A robot's cables leave its base through a swivelling conduit behind the shoulder. This part anchors the conduit's fitting to the base's top plate. 120 a year; dry hall.

Datum: shoulder axis, y to the rear, z from the plate's top.

- Fitting: M32 × 1.5 male thread, 12 mm long, hexagon 39 mm across flats, upright at y = 113. The plate has a 34 mm cable hole there and is only 8 mm thick.
- The plate has M5 threads at (±32, 131), (±20, 96) and (29, 120). The last takes the robot's earth bolt.
- A fixed stop stands in front, out to radius 86.5 and 26 mm high.
- An arm 90 mm wide, its underside at z = 15, can swing to within 40° of straight back.
- The plate ends at y = 140.
- Load: 50 N sideways on the conduit, 200 mm up.

The plate is too thin for the fitting's 12 mm thread, so the part supplies the depth: 14 mm of 6061, threaded right through. That leaves 1 mm under the swinging arm.

The outline is 80 mm wide and ends at y = 138. Its front is an arc of radius 89, which follows the stop at 2.5 mm. Everything can be milled from plate, with 6 mm corners in plan, and it is painted.

The sideways load gives 50 × 0.2 = 10 N m. The two screw rows are 35 mm apart, so each screw of a pair sees about 10 / 0.035 / 2 = 143 N, little for an M5.

At the end of its swing the arm's edge comes over the front screws at (±20, 96). Their heads therefore sit in counterbores 5.5 mm deep. The arm doesn't reach the rear screws or the earth bolt, so these have plain 5.5 mm holes and their heads stay on top, easy to reach.

The model, in CadQuery:

```python
"""Conduit block."""

import cadquery as cq

CLEAR = {3: 3.4, 4: 4.5, 5: 5.5, 6: 6.6, 10: 11}
SINK = {3: 6.5, 4: 8, 5: 9.5, 6: 11}
LEAD_IN = 0.5


def both(points):
    """The points and their mirror images across x = 0."""
    return [(s * x, y) for x, y in points for s in (1, -1)]


BLOCK_HALF, BLOCK_FRONT_R, BLOCK_REAR, BLOCK_H = 40, 89, 138, 14
CONDUIT_Y = 113
CONDUIT_THREAD = 32
BLOCK_SCREWS, BLOCK_EARTH = both([(32, 131)]), (29, 120)
BLOCK_SUNK_SCREWS, M5_SUNK = both([(20, 96)]), 5.5  # the inner arm passes over these


def make_conduit_block():
    shoulder = cq.Workplane("XY").circle(BLOCK_FRONT_R).extrude(BLOCK_H)
    return (
        cq.Workplane("XY")
        .box(2 * BLOCK_HALF, BLOCK_REAR, BLOCK_H, centered=(True, False, False))
        .cut(shoulder)  # round the shoulder stop
        .edges("|Z")
        .fillet(6)
        .faces("<Z or >Z")
        .edges()
        .chamfer(LEAD_IN)
        .faces(">Z")
        .workplane(origin=(0, 0, BLOCK_H))
        .pushPoints([(0, CONDUIT_Y)])
        .hole(CONDUIT_THREAD)  # tapped for the conduit fitting
        .pushPoints(BLOCK_SCREWS + [BLOCK_EARTH])
        .hole(CLEAR[5])
        .pushPoints(BLOCK_SUNK_SCREWS)
        .cboreHole(CLEAR[5], SINK[5], M5_SUNK)
    )


result = make_conduit_block()
```
